- Job: one of two equal beams that lie on the floor and carry the foot of a 127 kg robot arm.
- Datum: left end, centre line, top face.
- Side rails, 80 mm high, close both ends and stand 630 mm apart. At each end two M8 screws come in on the centre line, 20 mm above and below mid-height, and reach 22 mm deep. A corner bracket also joins each end to its rail, with an M8 screw and slot nut 34 mm from the end, in the upper slot of the side away from the other beam.
- Robot foot on the top face: M16 bolts at 195 and 455 mm, 40 mm off the centre line. Each ends in a steel plate 80 × 25 × 15 mm, whose top is 55 mm below the top face.
- M10 floor anchors, clear of the foot, which covers 157 to 493 mm.
- Fixtures clamp into 8 mm slots on a 40 mm grid.
- Load: 8 kN m of twist on the whole frame when the robot hits its stop.
- Indoors; 2,000 a year.

The fixtures need 8 mm slots, so I start from stock slotted profile in 6063-T6, sawn to 630 mm. No tooling is needed, and the ends only have to be square.

A 120 × 80 section has three columns of slots and cores. The robot's bolts use an outer column. The middle one takes the end screws and the anchors, so nothing crosses. The end cores are tapped M8, 26 mm deep, for the 22 mm of screw.

The bolt holes are Ø17. From below, a pocket of 96 × 25.4 mm and 25 mm deep takes each steel plate. Its width stops the plate turning, and its depth leaves 10 mm under the plate for the bolt's end.

Anchor holes of Ø11 stand at 75 and 575 mm, 82 mm from the foot, so a socket fits with the robot in place. A plain washer won't do under the nuts: its 20 mm only span the hollow beneath the slot's 4.5 mm lips. An M10 anchor tightened to 40 N m pulls with about 20 kN, which bends the lips to some 300 MPa, and 6063-T6 yields near 200. So two steel plates of 40 × 40 × 8 mm with an Ø11 hole go with each beam, and one lies across the slot under each nut. It reaches the 4 mm ribs on both sides of the hollow, which carry the 20 kN on 2 × 4 × 40 = 320 mm², at some 63 MPa. The anchors have to clamp 88 mm, beam and plate. Two spare Ø10 holes lie in one side. The beam is anodised.

The part in CadQuery (millimetres):

```python
"""Cross beam. x runs from the left end, y from the centre line and z from mid-height, so the top face is at z = 40."""

import math
import cadquery as cq

BEAM = 80
SLOT_GRID, SLOT, SLOT_LIP, SLOT_DEPTH, CORE = 40, 8.2, 4.5, 11, 6.8
CROSS_W = 120
CROSS_L = 630
BOLT_SQUARE = 260
CROSS_X = -325
GUSSET_HOLE = 34
NUT_PLATE, NUT_POCKET = (80, 25, 15), 25  # the base bolts pass through the cross beams into steel plates


def beam_section(width):
    """Outline and hollows of the slotted profile, as (y, z) points."""
    slot = [(-SLOT / 2, 0), (-SLOT / 2, SLOT_LIP), (-10, SLOT_LIP), (-10, 7), (-6, SLOT_DEPTH)]
    slot += [(-u, v) for u, v in slot[::-1]]
    places = lambda size: [SLOT_GRID * (k + 0.5) - size / 2 for k in range(size // SLOT_GRID)]
    rim = []
    for (a, b), along, out in zip(((1, 0), (0, 1), (-1, 0), (0, -1)), (width, BEAM) * 2, (BEAM, width) * 2):
        side = [(2 - along / 2, 0), *((c + u, v) for c in places(along) for u, v in slot), (along / 2 - 2, 0)]
        rim += [(a * u - b * (v - out / 2), b * u + a * (v - out / 2)) for u, v in side]
    between = [c + SLOT_GRID / 2 for c in places(width)[:-1]]
    return (
        cq.Workplane("YZ")
        .polyline(rim).close()
        .pushPoints([(y, 0) for y in between]).rect(22, 44)
        .pushPoints([(y, z) for y in between for z in (-31, 31)]).rect(12, 10)
        .rarray(width - 10, BEAM - 10, 2, 2).rect(5, 5)
        .pushPoints([(y, z) for y in places(width) for z in places(BEAM)]).circle(CORE / 2)
    )


beam = beam_section(CROSS_W).extrude(CROSS_L)

# M8 threads in the middle cores, at both ends
beam = (
    beam
    .copyWorkplane(cq.Workplane("ZY"))
    .rarray(SLOT_GRID, 1, 2, 1).hole(8, 26)
    .copyWorkplane(cq.Workplane("YZ", origin=(CROSS_L, 0, 0)))
    .rarray(1, SLOT_GRID, 1, 2).hole(8, 26)
)

# base bolts
beam = (
    beam
    .copyWorkplane(cq.Workplane("XY", origin=(-CROSS_X, -SLOT_GRID, BEAM / 2)))
    .rarray(BOLT_SQUARE, 1, 2, 1).hole(17, BEAM - NUT_POCKET)
)

# down the middle slot, for M10 floor anchors whose nuts stand in the open beside the base, each on a steel plate 40 x 40 x 8 across the slot
beam = (
    beam
    .copyWorkplane(cq.Workplane("XY", origin=(-CROSS_X, 0, BEAM / 2)))
    .rarray(500, 1, 2, 1).hole(11, BEAM)
)

# pockets for the nut plates
pockets = (
    cq.Workplane("XY", origin=(-CROSS_X, -SLOT_GRID, -BEAM / 2))
    .rarray(BOLT_SQUARE, 1, 2, 1)
    .rect(NUT_PLATE[0] + 16, NUT_PLATE[1] + 0.4)
    .extrude(NUT_POCKET)
    .edges("|Z").fillet(8)
)
beam = beam.cut(pockets)

# spare holes
for x in (GUSSET_HOLE, CROSS_L - GUSSET_HOLE):
    spare = (
        cq.Workplane("XY", origin=(x, -CROSS_W / 2, SLOT_GRID / 2))
        .polyline([(0, 0), (5, 0), (5, 13), (0, 13 + 5 / math.tan(math.radians(140 / 2)))])
        .close()
        .revolve(360, (0, 0, 0), (0, 1, 0))
    )
    beam = beam.cut(spare)

result = beam
```
